- The lower suspension arm of an unbraked front wheel on a delivery vehicle; it also carries the spring strut.
- Datum: the inner pivot's axis, which runs lengthwise in the vehicle. The outer pivot is parallel to it, level, and 215 mm further out.
- At each pivot a round steel boss of 31.8 mm passes crosswise through the arm and is welded in. The inner boss is 97.4 mm long, the outer 57.4.
- The strut's eye stands 116 mm out and 53 mm up, and from there the strut leans 30° inward. The eye sits between two lugs whose inner faces are 50 mm apart; they are welded to the arm's flanks.
- Load at the outer pivot: 1.7 kN upward, with 1.4 times as much along the arm. Potholes bring four times both.
- Spray, salt and stones.
- Ten a year.

The lugs stand 50 mm apart, so an arm 50 mm wide lets them lie flat on its flanks. I use square tube of 50 × 50 × 3 in S355.

Bending peaks at the strut, 99 mm from the outer pivot. In a pothole 6.8 kN × 99 mm = 673 N m, and with the 7.8 cm³ of cold-formed tube that gives 86 MPa. The 9.5 kN along the arm adds 18 MPa on 541 mm². The total is under a third of the yield stress, which leaves room for the welds.

The tube is sawn to 259 mm, 22 mm past each axis, so 6 mm of wall remains beyond each hole. Two 32 mm cross holes, drilled in one jig, set the 215 mm between pivots and leave the bosses 0.2 mm of clearance for welding. Coating follows the welding.

CAD program (CadQuery, mm):

```python
"""Swing arm. The lower arm, which carries the strut.

The origin lies midway between the pivots, 107.5 outward of the inner one; x points outward along the arm, z up.
"""

import cadquery as cq

TUBE = 50
TUBE_WALL = 3
PIVOT_X = 70
UPRIGHT_X = 285
ARM_END = 22
ARM_L = UPRIGHT_X - PIVOT_X
BOSS_D = 32
SIDES = (1, -1)

length = ARM_L + 2 * ARM_END
holes = [(s * ARM_L / 2, 0) for s in SIDES]
bore = TUBE - 2 * TUBE_WALL

tube = (
    cq.Workplane("XY")
    .box(length, TUBE, TUBE)
    .edges("|X")
    .fillet(TUBE_WALL)
    .cut(cq.Workplane("XY").box(length, bore, bore))
)

bosses = cq.Workplane("XZ").pushPoints(holes).circle(BOSS_D / 2).extrude(TUBE, both=True)

result = tube.cut(bosses)
```
